This holder carries an SMA socket and stub antenna, 7.5 g together, at the tail of a quadcopter; 500 a year. From the axes of two 5 mm posts at y ±12 mm, x aft and z up from the roof's underside, the socket's seat is centred at x 12.5, z 0.5 and its axis leans aft at 55 degrees above level; the flange is 16 x 6 x 1.5 mm, with a boss 4 mm across and 3 mm long beneath it, and 2.2 x 6.5 mm tapping screws 12 mm apart across the craft. It rests on a 1.5 mm upright panel whose front face is at x 4, in a saddle 19.4 mm wide at z -3, under a 2 mm roof that ends at x 3.9, and the antenna lead comes through the panel at z -8.5, in a rubber grommet 9 mm across that stands out 1.5 mm from each face.

The tilted seat and its holes would need a slide in a mould. At 500 a year I sinter the holder from PA12 powder, which needs no supports and is tough enough to take knocks.

The rings grip the posts. They are bored 4.9 mm for a 5 mm post and slit by 1 mm, so that they spring open instead of having to stretch by 2 percent. A countersink below starts them on the post.

The body is 19 mm wide, with 0.2 mm on each side in the saddle. A 1.9 mm slot lets it down over the panel, and its front lies under the roof, which holds it there without screws.

The flange sits in a recess 1 mm deep with 0.2 mm of play all round, so it cannot twist. Two 1.7 mm pilots take the screws. A 4.6 mm bore, which also takes the socket's boss, and a 9.6 mm wide channel underneath lead the cable to the panel. The channel clears the grommet by over 0.5 mm on each side, as the grommet's widest part lies below the holder.

The model, in FreeCAD:

```python
"""Antenna mount, placed as in the craft: the posts' axes are at x 68 and the roof's underside is at z 29."""

import FreeCAD as App
import Part
from FreeCAD import Vector

SIDES = (1, -1)
LEAD_IN = 0.3
FOOT_T = 3
MAIN_T, TOP_T, BAY_H = 4, 2, 22
DECK_Z = FOOT_T + MAIN_T
ROOF_Z = DECK_Z + BAY_H
TOP_Z = ROOF_Z + TOP_T
POST_D = 5
TAIL_POST_X = 68
TAIL_POST_Y = 12
POSTS = [(TAIL_POST_X, s * TAIL_POST_Y) for s in SIDES]
TOP_END_X = 71.9
ANTENNA_PLATE_X = 72
ANTENNA_PLATE_T = 1.5
ANTENNA_PLATE_HALF = 15.3
SADDLE_Z = 26
MOUNT_HALF, MOUNT_RING_D, MOUNT_RING_H, PRINT_PLAY = 9.5, 8.6, 7, 0.2
MOUNT_BORE, MOUNT_SLIT = POST_D - 0.1, 1  # split rings that spring onto the tail posts
SMA_X, SMA_Z, ANTENNA_TILT = 80.5, 29.5, 55
SMA_SEAT = App.Placement(Vector(SMA_X, 0, SMA_Z), App.Rotation(Vector(0, 1, 0), 90 - ANTENNA_TILT))
SMA_FLANGE = (16, 6, 1.5)
SMA_PITCH = 12


def rounded(corners, half):
    """A prism from y -half to half, its profile from (x, z, corner radius)."""
    points = [Vector(x, -half, z) for x, z, radius in corners]
    prism = Part.Face(Part.makePolygon(points + points[:1])).extrude(Vector(0, 2 * half, 0))
    for x, z, radius in corners:
        if radius:
            edges = [e for e in prism.Edges if e.CenterOfMass.distanceToPoint(Vector(x, 0, z)) < 1e-3]
            prism = prism.makeFillet(radius, edges)
    return prism


def lead_in(d):
    """The countersink at the mouth of a hole that runs along -z."""
    return Part.makeCone(d / 2, d / 2 + LEAD_IN, LEAD_IN, Vector(0, 0, -LEAD_IN))


def head(across, along):
    point = SMA_SEAT.multVec(Vector(across, 0, along))
    return point.x, point.z, 0.6


def slot(length, width, height):
    """A slot along y, centred on the origin, that rises from z 0."""
    r, end = width / 2, (length - width) / 2
    wire = Part.Wire([
        Part.LineSegment(Vector(r, -end, 0), Vector(r, end, 0)).toShape(),
        Part.Arc(Vector(r, end, 0), Vector(0, end + r, 0), Vector(-r, end, 0)).toShape(),
        Part.LineSegment(Vector(-r, end, 0), Vector(-r, -end, 0)).toShape(),
        Part.Arc(Vector(-r, -end, 0), Vector(0, -end - r, 0), Vector(r, -end, 0)).toShape(),
    ])
    return Part.Face(wire).extrude(Vector(0, 0, height))


low, front, back = ROOF_Z - MOUNT_RING_H, TAIL_POST_X - 3, ANTENNA_PLATE_X + ANTENNA_PLATE_T + PRINT_PLAY
mount = rounded([(front, low, 0), (81, low, 1), head(4.8, 1), head(-4.8, 1), (75.7, TOP_Z, 0),
                 (TOP_END_X + PRINT_PLAY, TOP_Z, 0), (TOP_END_X + PRINT_PLAY, ROOF_Z, 0), (front, ROOF_Z, 0)],
                MOUNT_HALF)

for x, y in POSTS:
    mount = mount.fuse(Part.makeCylinder(MOUNT_RING_D / 2, MOUNT_RING_H, Vector(x, y, low)))
mount = mount.removeSplitter()
for x, y in POSTS:
    mount = mount.cut(Part.makeCylinder(MOUNT_BORE / 2, MOUNT_RING_H, Vector(x, y, low)))
    sink = lead_in(MOUNT_BORE).rotated(Vector(0, 0, 0), Vector(1, 0, 0), 180)
    mount = mount.cut(sink.translated(Vector(x, y, low)))
for x, y in POSTS:
    slit_y = y * (1 + MOUNT_RING_D / 2 / TAIL_POST_Y)
    mount = mount.cut(Part.makeBox(MOUNT_SLIT, MOUNT_RING_D, MOUNT_RING_H,
                                   Vector(x - MOUNT_SLIT / 2, slit_y - MOUNT_RING_D / 2, low)))

# the top plate holds it down on the antenna plate's saddle
mount = mount.cut(Part.makeBox(ANTENNA_PLATE_T + 2 * PRINT_PLAY, 2 * ANTENNA_PLATE_HALF, MOUNT_RING_H,
                               Vector(ANTENNA_PLATE_X - PRINT_PLAY, -ANTENNA_PLATE_HALF, SADDLE_Z - MOUNT_RING_H)))
mount = mount.cut(Part.makeBox(15, 9.6, MOUNT_RING_H, Vector(back + 2.3 - 15, -4.8, SADDLE_Z - MOUNT_RING_H)))
for s in SIDES:
    mount = mount.cut(Part.makeBox(2, 10, MOUNT_RING_H,
                                   Vector(ANTENNA_PLATE_X - PRINT_PLAY, s * (MOUNT_HALF + 5) - 5, low)))

sma_cuts = [slot(SMA_FLANGE[0] + 2 * PRINT_PLAY, SMA_FLANGE[1] + 2 * PRINT_PLAY, 2),
            Part.makeCylinder(2.3, 12, Vector(0, 0, -12))]
sma_cuts += [Part.makeCylinder(0.85, 6, Vector(0, s * SMA_PITCH / 2, -6)) for s in SIDES]
for tool in sma_cuts:
    mount = mount.cut(tool.transformed(SMA_SEAT.toMatrix()))

result = mount.removeSplitter()
Part.show(result)
```
